The whole hoist hangs from a trolley by this one piece. Above, it rides on a 30 mm bolt between cheeks 24 mm apart, and the top of the bolt should lie 60 to 75 mm above the hoist's pins. Below, two 12 mm pins hold it, one 51 mm in front of the bolt's centre line and one 39 mm behind it. The lugs for the pins stand 19.4 mm apart, and the hoist's roof lies 16 mm below the pin axes. At proof load it carries 3.3 kN, straight down under the bolt. It may swing on the bolt but must not let the hoist rock on the pins. Indoor use, 2,000 a year.

If this part breaks, everything falls, so it is drop-forged in 42CrMo4, quenched and tempered; the grain follows the bend. It is a bow 18 mm thick, which leaves 1.4 mm between the lugs for forging tolerance and paint. Two eyes on one rigid piece stop the hoist rocking.

The crown has a 21 mm inner radius for the 30 mm bolt and a bar 17 mm deep. If the pins gave no sideways support, the crown would bend with 3.3 kN × 51 × 39 / 90 = 73 N m. On a section of about 18 × 16 mm after draft, that is roughly 100 N/mm², somewhat more inside the bend and still far below the steel's yield.

The legs lean out 12 degrees to reach the pins. Each eye ends 14 mm below its pin, 2 mm clear of the roof. The flanks have 6 degrees of draft on each side of the middle plane, where the dies part. The 12.2 mm holes are drilled.

The model, in CadQuery:

```python
"""Hanger."""

import math
import cadquery as cq

PIN_Y, PIN_Z, HANGER_PIN_D = (-51, 39), 86, 12
HANGER_T, HANGER_R, HANGER_BAR, HANGER_CROWN, HANGER_EYE = 18, 21, 17, 131, 14
HANGER_Z = HANGER_CROWN + HANGER_R + HANGER_BAR / 2


def slope(angle):
    return math.tan(math.radians(angle))


def corner_arc(before, corner, after):
    """Start, middle and end of the arc that rounds a corner (u, v, radius)."""
    at = cq.Vector(*corner[:2])
    a, b = (cq.Vector(*before[:2]) - at).normalized(), (cq.Vector(*after[:2]) - at).normalized()
    half = math.acos(a.dot(b)) / 2
    reach = corner[2] / math.tan(half)
    middle = at + (a + b).normalized() * (corner[2] / math.sin(half) - corner[2])
    return [(p.x, p.y) for p in (at + a * reach, middle, at + b * reach)]


def outline(corners):
    """A closed wire through corners (u, v, radius)."""
    arcs = [corner_arc(*three) for three in zip(corners[-1:] + corners[:-1], corners, corners[1:] + corners[:1])]
    line = cq.Workplane("XY").moveTo(*arcs[-1][2])
    for start, middle, end in arcs:
        line = line.lineTo(*start).threePointArc(middle, end)
    return line.close()


def hanger_forging():
    """Lies flat, about the middle of its crown: x runs to the hoist's rear and y up. PIN_Z, HANGER_CROWN and HANGER_Z are heights above the hoist's motor axis."""
    def leg(side, y):
        lean, foot, shoulder = 12, PIN_Z - HANGER_EYE, PIN_Z + HANGER_EYE
        flank = lambda r, z: side * (r / math.cos(math.radians(lean)) + (HANGER_CROWN - z) * slope(lean))
        outer, toe = HANGER_R + HANGER_BAR, y + side * HANGER_EYE
        return [
            (flank(outer, HANGER_CROWN + outer), HANGER_CROWN + outer, outer - 0.5),
            (flank(outer, shoulder + 4), shoulder + 4, 10),
            (toe, shoulder - 6, 11),
            (toe, foot, 12),
            (flank(HANGER_R, foot) - side * 5, foot, 9),
            (flank(HANGER_R, shoulder), shoulder, 30),
            (flank(HANGER_R, HANGER_CROWN + HANGER_R), HANGER_CROWN + HANGER_R, HANGER_R - 0.5),
        ]

    corners = [(y, z - HANGER_Z, radius) for y, z, radius in leg(-1, PIN_Y[0]) + leg(1, PIN_Y[1])[::-1]]
    return (
        outline(corners)
        .extrude(HANGER_T / 2, taper=6)
        .faces(">Z").edges().fillet(2.5)
        .mirror("XY", union=True)
    )


result = (
    hanger_forging()
    .faces(">Z").workplane(origin=(0, 0, 0))
    .pushPoints([(y, PIN_Z - HANGER_Z) for y in PIN_Y])
    .hole(HANGER_PIN_D + 0.2)
)
```
